Until a motor is wired, its power socket must be kept free of dust and knocks by something that a hand pushes on and pulls off without tools. The socket's collar is 15.8 × 6.8 mm outside with 1.2 mm corners and stands 5.8 mm above its plate, with pins inside that are 4.5 mm high; threaded inserts of 3 mm diameter surround it on a 22 × 11 mm pattern and should stay visible. The cap may stand 14 mm above the plate, and 60,000 are used a year.

A soft cap can hold by its own stretch, so it needs no latch. TPE does that and is injection moulded in one shot; being elastic, it also strips off its core easily.

The inside is 15.4 × 6.4 mm at the mouth, 0.2 mm a side smaller than the collar, which gives the grip. It is 5.9 mm deep, so the skirt reaches the plate just as the roof comes to the collar.

The skirt is about 1.7 mm thick at its two ends and flares by 2 degrees toward the plate. At 18.8 × 9.4 mm it still stays about 1 mm clear of the inserts. Above the collar the roof draws in to a small rounded tip, 9.05 mm above the plate, and a shallow cone cores it out from inside, so that it does not become a thick lump that sinks.

The model, in CadQuery:

```python
"""Power cap."""

import math
import cadquery as cq

DRAFT = 0.5
POWER_SHROUD = (15.8, 6.8, 5.8)
SHROUD_R = 1.2
CAP_ROOM, CAP_GRIP, CAP_TIP_D = 0.1, 0.2, 4.2  # inside
POWER_CAP = [(5.4, 18.4, 9, 2), (6.4, 17.8, 8.5, 2.1), (7, 16.4, 7.5, 2.2), (7.4, 13.4, 6.2, 2.2), (7.8, 9.2, 5.2, 2.1), (8.3, 5.8, 4.2, 1.8), (8.8, 3.6, 3, 1.3), (9.05, 1.4, 1.2, 0.5)]
CAP_FLARE = 2


def tan(angle):
    return math.tan(math.radians(angle))


def rounded(length, width, radius):
    return cq.Sketch().rect(length, width).vertices().fillet(radius).reset()


def cap_room(collar):
    length, width, height = collar
    room = (
        cq.Workplane("XY")
        .placeSketch(rounded(length - 2 * CAP_GRIP, width - 2 * CAP_GRIP, SHROUD_R - CAP_GRIP))
        .extrude(height + CAP_ROOM, taper=DRAFT)
    )
    tip = cq.Solid.makeCone(CAP_TIP_D / 2, CAP_TIP_D / 4, CAP_TIP_D / 3, pnt=cq.Vector(0, 0, height + CAP_ROOM))
    return room.union(cq.Workplane(obj=tip))  # cores the tip out


rows = POWER_CAP
collar = POWER_SHROUD

sections = [
    rounded(length, width, radius).moved(cq.Location(cq.Vector(0, 0, height))).faces().val().outerWire()
    for height, length, width, radius in rows
]
crown = cq.Workplane(obj=cq.Solid.makeLoft(sections))

height, length, width, radius = rows[0]
flare = height * tan(CAP_FLARE)
skirt = (
    cq.Workplane("XY")
    .placeSketch(rounded(length + 2 * flare, width + 2 * flare, radius + flare))
    .extrude(height, taper=CAP_FLARE)
)

result = crown.union(skirt).cut(cap_room(collar))
```
